- An M8 cap screw, head Ø13, serves as a robot joint's end stop. A soft plastic sleeve surrounds its head.
- This part carries the screw's clamping force past the sleeve, so that the plastic is held but not crushed.
- Datum: the cast aluminium face with the M8 thread.
- Sleeve: outside Ø16, with a floor 2 mm thick and a Ø10.7 hole under the screw head. It may stand up to 1.5 mm off the face.
- The screw is tightened to 20 N m, about 12.5 kN. Stop hits add 810 N sideways.
- The sleeve must meet its opposite number before any metal does.
- Dry indoor air; 3,600 a year.

12.5 kN has to pass through a ring between the screw and a Ø10.7 hole. A barrel of Ø10.5 with a Ø8.2 bore has 33.8 mm², so it carries 370 N/mm². That calls for a strong steel: 42CrMo4, quenched and tempered, turned and zinc plated.

The same pressure would sink into cast aluminium. A flange 1 mm thick therefore spreads it at the foot. At 45° the force reaches Ø12.5, or 70 mm², which brings it down to about 180 N/mm².

The flange is Ø14, so its edge stays 1 mm inside the sleeve's outside and can't touch first. The barrel rises 2 mm above the flange, level with the sleeve's floor. The screw head lands flat on the steel and just covers the plastic. The fillet under an M8 cap screw's head reaches up to Ø9.2, and would meet a sharp edge of the Ø8.2 bore first. The bore's upper mouth therefore has a chamfer of 0.5 mm at 45°, which opens it to Ø9.2. That leaves 20.1 mm² under the head, or 620 N/mm², and the quenched and tempered steel yields only at 750 or more.

The model, in build123d:

```python
"""Shoulder bush."""

from build123d import *

SHOULDER_STOP = dict(d=16, h=11, screw=8, length=16, seat=3, bush=10.5)
STOP_FLANGE = 1
STOP_PLAY = 0.2
HEAD_RELIEF = 0.5  # chamfer at the bore's upper mouth, clear of the fillet under the screw's head


def turned(*profile):
    """A solid of revolution from (radius, z) corners."""
    with BuildPart() as part:
        with BuildSketch(Plane.XZ):
            Polygon(*profile, align=None)
        revolve(axis=Axis.Z)
    return part.part


def bush_outside(stop):
    flange, barrel = stop["d"] / 2 - 1, stop["bush"] / 2
    return [(flange, 0), (flange, STOP_FLANGE), (barrel, STOP_FLANGE), (barrel, stop["seat"])]


stop = SHOULDER_STOP

bore = (stop["screw"] + STOP_PLAY) / 2

result = turned((bore, 0), *bush_outside(stop), (bore + HEAD_RELIEF, stop["seat"]), (bore, stop["seat"] - HEAD_RELIEF))
```
